Door counterweights run inside clear acrylic tubes that stand against the machine's posts. Each tube rests on a foot of its own; what's missing is the bracket that keeps it upright, two per tube, eight for the year's one machine.

With the tube's axis as datum: the tube is 40 mm outside and 1,315 mm long. The post's flat face is 20 mm from the axis, so the tube touches it. The nearest slot that the tube leaves free has its middle 47 mm to one side; it is 10 mm wide and takes M8 nuts.

The brackets are on the post before the tube comes down from above. Nothing may enter the bore, where a 4.3 kg weight passes with 0.5 mm to spare, and the tube must not be squeezed out of round or drilled. Expect sideways knocks.

A clamp could pinch the tube and stop the weight, so the tube is bonded into an open saddle. Bought acrylic tube can be some 0.4 mm over its nominal 40 mm, and it has to slide down from above between post and saddle. A saddle only 0.05 mm larger in radius than the tube would leave 40.05 mm there, 0.35 mm too little. Its radius is therefore 20.5 mm, which leaves 40.5 mm, so the largest tube passes with 0.1 mm to spare. The adhesive is a neutral-cure silicone, which fills the gap: 0.5 mm round a tube of true size.

The saddle is 5.5 mm thick and wraps a little more than half of the tube, on the side away from the post and toward the screw. Between them, saddle and post hold the tube against a knock from any side.

From the saddle an 8 mm foot runs along the post to the free slot, with one 9 mm hole at 47 mm for an M8 screw. A 4.5 mm radius fills the corner between foot and saddle, where a sharp notch could start a crack. A knock away from the post bends the foot most at the screw, 47 mm from the tube's axis.

The whole shape is one outline, so I mill it from 20 mm 6061 plate and drill a single hole. It is anodised.

The model, in CadQuery:

```python
"""Tube holder. A half saddle in which the tube, at the origin, is bonded; the post lies at x = -20."""

import math

import cadquery as cq

CLEARANCE = {4: 4.5, 5: 5.5, 6: 6.6, 8: 9, 10: 11, 12: 13.5}
LEAF_Y = 13
TUBE_D = 40
HOLDER_T = 20
HOLDER_FOOT = 8

r, post, screw = TUBE_D / 2, -TUBE_D / 2, 60 - LEAF_Y
outer = r + 6
bore = r + 0.5  # bought tube can be 0.4 over size; the adhesive fills the gap
front = post + HOLDER_FOOT

holder = (
    cq.Workplane("XY")
    .workplane(offset=-HOLDER_T / 2)
    .moveTo(post, 10)
    .lineTo(-math.sqrt(bore**2 - 10**2), 10)
    .threePointArc((0, bore), (math.sqrt(bore**2 - 16**2), -16))
    .lineTo(math.sqrt(outer**2 - 16**2), -16)
    .threePointArc((0, outer), (front, math.sqrt(outer**2 - front**2)))
    .lineTo(front, screw + 11)
    .lineTo(post, screw + 11)
    .close()
    .extrude(HOLDER_T)
    .edges("|Z")
    .edges(cq.selectors.NearestToPointSelector((front, r + 3, 0)))
    .fillet(4.5)
)

screw_hole = (
    cq.Workplane("YZ", origin=(post, screw, 0))
    .circle(CLEARANCE[8] / 2)
    .extrude(HOLDER_FOOT)
)

result = holder.cut(screw_hole)
```
